- Sliding block in the end stop of a robot's vertical axis. A turning lug hits it from either side, and it passes the blow to a rubber buffer.
- Datum: the axis and the floor of a curved channel. Angles count from the channel's middle.
- Channel: outer wall at radius 107, open inward to a well of radius 92, 22.5 mm high.
- Lug: radius 81 to 90.5, 5° to each side of its middle, from 8.5 mm above the floor upward. It must touch when its middle is 9.5° away.
- Nothing inside radius 81.5.
- Buffers: their radial end faces stand at ±60°.
- Two fixed guide sleeves, Ø6 x 20 high, at radius 99.5 and ±38°, under screw heads Ø7.6.
- Blow: 134 J, peak 14 kN, 19 mm of travel, the last two at the buffer, radius 99.5.
- 400 a year.

16 kN on a small nose calls for steel. The block is C45, cut oversize by plasma, then faced, slotted and milled all round.

The body is a 120° arc from radius 92 to 106.7, so the channel's wall backs it with 0.3 mm of play. At 19.7 mm high it slides under the heads on the 20 mm sleeves.

The nose reaches in to radius 82. It is 4.5° to each side, because 9.5° less the lug's 5° leaves that. The lug pushes it at radius 86, so with 14 x 99.5 / 86 = 16.2 kN, and meets only its top 11.2 mm. At its root it is 14.4 mm wide. If no more than that height carries, it sees 16,200 / (14.4 x 11.2) = 100 MPa in shear, and with the push 6 mm out, 16,200 x 6 / 387 mm³ = 251 MPa in bending. Normalised C45 yields at 305 MPa. Radii of 2.1 mm ease the root.

The sleeves only guide. Their slots are 6.6 mm wide and run 12.5° each way, or 21.7 mm, more than the 19 mm of travel. Beside a slot two strips remain, 8.1 mm together: 14,000 / (8.1 x 19.7) = 88 MPa. The inner one, 4.2 mm wide, is also bent, for it curves 2.2 mm out of line and has no wall behind it: its share of 7,260 N gives 7,260 x 2.2 x 2/3 / 58 mm³ = 184 MPa more. The 272 MPa in all stay under the yield point, with little to spare.

The model, in CadQuery:

```python
"""Stop block. The z axis is the channel's axis and z = 0 its floor; the channel's middle, from which the brief counts angles, lies at 270 degrees here, on -y."""

import math
import cadquery as cq

TURN = 170
J1_WELL_D = 184
OVERRUN = 0.5
J1_LUG_HALF = 5
STOP_FILLET = 2.1
STOP_NOSE_R = 82
CHANNEL_R = 107
STOP_BLOCK_HALF = 60
STOP_PLAY = 0.3
STOP_GUIDE, STOP_GUIDE_ANGLE, STOP_STROKE = (4.3, 6, 20), 38, 12.5  # two sleeves stand in slots of the block, which are so many degrees long each way


def polar(r, degrees):
    return r * math.cos(math.radians(degrees)), r * math.sin(math.radians(degrees))


def sector(inner, outer, middle, half):
    """A piece of a ring, so many degrees to each side of an angle."""
    near, far = ([polar(r, middle + way * half) for way in (-1, 0, 1)] for r in (inner, outer))
    return (
        cq.Workplane("XY")
        .moveTo(*far[0])
        .threePointArc(far[1], far[2])
        .lineTo(*near[2])
        .threePointArc(near[1], near[0])
        .close()
    )


STOP_R = (J1_WELL_D / 2 + CHANNEL_R) / 2
STOP_BLOCK_T = STOP_GUIDE[2] - STOP_PLAY
STOP_NOSE_HALF = 180 - TURN - OVERRUN - J1_LUG_HALF


def guide_slot(angle):
    r = STOP_GUIDE[1] / 2 + STOP_PLAY
    near, far = ([polar(radius, angle + way * STOP_STROKE) for way in (-1, 0, 1)] for radius in (STOP_R - r, STOP_R + r))
    return (
        cq.Workplane("XY")
        .moveTo(*far[0])
        .threePointArc(far[1], far[2])
        .tangentArcPoint(near[2], relative=False)
        .threePointArc(near[1], near[0])
        .tangentArcPoint(far[0], relative=False)
        .close()
        .extrude(STOP_BLOCK_T)
    )


block = sector(J1_WELL_D / 2, CHANNEL_R - STOP_PLAY, 270, STOP_BLOCK_HALF).extrude(STOP_BLOCK_T)
nose = sector(STOP_NOSE_R, STOP_R, 270, STOP_NOSE_HALF).extrude(STOP_BLOCK_T)

# The nose's corners, at its tip and where it meets the block
piece = (
    block.union(nose)
    .edges("|Z")
    .edges(cq.selectors.BoxSelector((-10, -STOP_R, 0), (10, -STOP_NOSE_R + 2, STOP_BLOCK_T)))
    .fillet(STOP_FILLET)
)

for way in (-1, 1):
    piece = piece.cut(guide_slot(270 + way * STOP_GUIDE_ANGLE))

result = piece
```
